Pulleys in a classroom kit guide a string 1 mm thick, on which pupils raise and lower weights of about 15 g. Design the wheel that the string runs on.
- It turns on a fixed steel pin, 2 mm across.
- It sits in a fork. The cheeks are 12.4 mm apart at the fork's floor and 12.57 mm at the pin; the floor is 8.1 mm from the pin's axis. Under the wheel the floor has an opening, 9.4 mm long across the pin and 12.1 mm wide along it.
- In some pulleys the string passes between the wheel and that floor, and must not rub there.
- The string often goes slack when a pupil lifts a weight. It must not slip off between wheel and cheek.
- A half turn of string should lose no more than a tenth of the pull.
- 48,000 are needed a year.

The slack string decides the width. I let the wheel fill the fork: it is 11.7 mm wide over its rims, so the gap at each cheek is 0.35 mm near the floor and a 1 mm string can't enter. The 5 mm hub, 12.1 mm long, meets the cheeks first.

The groove's bottom is 13.6 mm across. With the string in it the radius is 7.8 mm, which passes the floor with 0.3 mm to spare. Dry ABS on steel has a friction of about 0.35, at the bore's radius of 1.1 mm, so a half wrap loses about 2 x 0.35 x 1.1 / 7.3 = 10.5 %. That is just over the tenth allowed. Acetal, at about 0.2, loses 6 %.

The rims are 15.6 mm across, for a V 1 mm deep, which is as deep as the string. When the string presses the wheel towards the floor, the 2.2 mm bore gives way by 0.1 mm, and 8.1 - 7.8 - 0.1 = 0.2 mm is left to the floor's level. Rims of 16 mm would have nothing left. They would mostly turn over the floor's opening, but along each cheek the floor keeps a lip less than 0.2 mm wide, which a rim can just reach when the wheel is pushed against that cheek, and there they could rub.

It is moulded in acetal, because ABS would lose too much of the pull at the pin, and the mould must be cut for acetal's greater shrinkage. Two slides form the groove, and cores from both sides leave a 1.6 mm web. The model below is drawn at the wheel's finished size, and the mould's maker adds the shrinkage.

The part in FreeCAD (millimetres):

```python
"""Sheave, moulded in acetal and drawn at its finished size."""

import FreeCAD as App
import Part
from FreeCAD import Vector

RUN, FLOAT = 0.15, 0.3  # the hub is this much short of FORK_GAP at each end; the chamfer at the bore's mouths
WEB = 1.6
FORK_GAP = 12.4
SHEAVE_D = 15.6  # the rims clear the fork's floor by 0.2 with the bore's play used up
SHEAVE_GROOVE = 13.6
SHEAVE_RIM = 11.7
STRING = 1
SHEAVE_HUB = 5
SHEAVE_BORE = 2.2
SHEAVE_WALL = 1.2


def make_sheave():
    """A V spool that fills the fork, so that a slack string stays on it; it is cored from both sides."""
    end, rim, bore = FORK_GAP / 2 - RUN, SHEAVE_RIM / 2, SHEAVE_BORE / 2
    side = [(bore, end - FLOAT), (bore + FLOAT, end), (SHEAVE_HUB / 2 - 0.1, end), (SHEAVE_HUB / 2, WEB / 2), (SHEAVE_GROOVE / 2 - SHEAVE_WALL, WEB / 2),
            (SHEAVE_D / 2 - SHEAVE_WALL, rim), (SHEAVE_D / 2, rim), (SHEAVE_D / 2, rim - 0.8), (SHEAVE_GROOVE / 2, STRING / 2)]
    points = [Vector(r, 0, -z) for r, z in side] + [Vector(r, 0, z) for r, z in reversed(side)]
    profile = Part.Face(Part.makePolygon(points + points[:1]))
    return profile.revolve(Vector(0, 0, 0), Vector(0, 0, 1), 360)


result = make_sheave()
Part.show(result)
```
